On the lower slide of a probe positioner, two fixed bars guide crossed rollers, and one design must serve on either side. The bar stands on a bed 117 mm long, with plates bolted flat across both bed ends; its back meets a ledge 10.8 mm from the slide's centreline, and its running face lies at 18.8 mm, where 15 rollers of 2 mm run 4 mm above the bed, in a 1 mm gap to the moving bar. The bed has four M2.5 threads, 24 mm apart about its middle and 14.8 mm out, and M3 threads 14 mm from each end, 15.3 mm out, for sheet covers that lie 8 mm above the bed; a cable twists the slide with 15 N x 160 mm = 2.4 N m, lost motion stays under 5 µm, and 600 bars are needed a year.

Rollers touch along a line, which would dent soft metal, so the bar is 440C, milled, hardened and ground. Its 90° groove is 0.91 mm deep: two facing grooves round a 2 mm roller have their roots 2.83 mm apart, and the 1 mm gap takes its share. A 0.4 mm slot in the root frees the grinding wheel and holds grease, and a countersink at each end leads the rollers in. At 116 mm the bar ends 0.5 mm short of the bed on both sides, so the end plates seat on the bed and not on hardened steel. The M2.5 heads are sunk 0.2 mm below the top, so the covers lie flat. Their counterbores leave at least 1.2 mm of steel to the root slot. Two 3.2 mm holes let the covers' M3 screws through. All holes are symmetrical about the middle, so the bar can be turned round for the other side.

CAD program (OpenSCAD, mm):

```openscad
// X inner way. The origin is at the middle of the bar's length, on the grooved face at mid-height:
// 18.8 out from the slide's centreline and 4 above the bed. x runs along the bar, y outward, z up.

$fn = 96;
eps = 0.01;

BASE_L = 117;
WAY_GAP = 1;
ROLLER_D = 2;
VEE_DEPTH = ROLLER_D / sqrt(2) - WAY_GAP / 2;
// in the groove's root: it frees the grinding wheel and holds grease
RELIEF_W = 0.4;
RELIEF_DEPTH = 1;
WAY_CHAMFER = 0.2;
WAY_END_CHAMFER = 0.4;
VEE_LEAD_IN = 1.7;  // a countersink at each end of a groove leads the rollers in
WAY_SET_BACK = 0.5;  // the bar ends this far short of the bed at each end, so that the end plates seat on the bed alone
COVER_SCREW = [13.5, 15.3];  // from the ways' ends and the bed's middle
WAY_COVER_HOLE = 3.2;
HEAD_SUNK = 0.2;
SIDES = [-1, 1];

way_face = 18.8;  // the grooved face of the inner ways
way_w = 8;
way_h = 8;
way_screw = 2.5;
way_screw_hole = 2.9;
way_screw_head = 5;
way_holes = 4;  // from the grooved face
holes = [4, 24];  // count and pitch in an inner way

length = BASE_L - 2 * WAY_SET_BACK;
half = way_h / 2;

function row(count, pitch) = [for (k = [0 : count - 1]) (k - (count - 1) / 2) * pitch];

// The cross-section: x across the slide, y up, with the grooved face at x = 0.
module profile() {
    c = WAY_CHAMFER;
    difference() {
        polygon([
            [-way_w, -half + c], [-way_w + c, -half],
            [-c, -half], [0, -half + c],
            [0, -VEE_DEPTH], [-VEE_DEPTH, 0], [0, VEE_DEPTH],
            [0, half - c], [-c, half],
            [-way_w + c, half], [-way_w, half - c]
        ]);
        translate([-RELIEF_DEPTH, -RELIEF_W / 2])
            square([RELIEF_DEPTH + eps, RELIEF_W]);
    }
}

module through_hole(d) {
    cylinder(d = d, h = way_h + 2 * eps, center = true);
}

// Room for a cap screw whose head is sunk below the top.
module counterbore() {
    through_hole(way_screw_hole);
    translate([0, 0, half - way_screw - HEAD_SUNK])
        cylinder(d = way_screw_head, h = way_h);
}

module groove_end() {
    translate([0, -VEE_LEAD_IN, 0])
        rotate([-90, 0, 0])
            cylinder(r1 = 0, r2 = VEE_LEAD_IN + eps, h = VEE_LEAD_IN + eps);
    cylinder(r = WAY_END_CHAMFER, h = way_h + 2 * eps, center = true, $fn = 4);
}

difference() {
    rotate([90, 0, 90])
        linear_extrude(length, center = true)
            profile();

    for (side = SIDES) {
        translate([side * length / 2, 0, 0])
            groove_end();
        translate([side * (length / 2 - COVER_SCREW[0]), COVER_SCREW[1] - way_face, 0])
            through_hole(WAY_COVER_HOLE);
    }

    for (x = row(holes[0], holes[1]))
        translate([x, -way_holes, 0])
            counterbore();
}
```
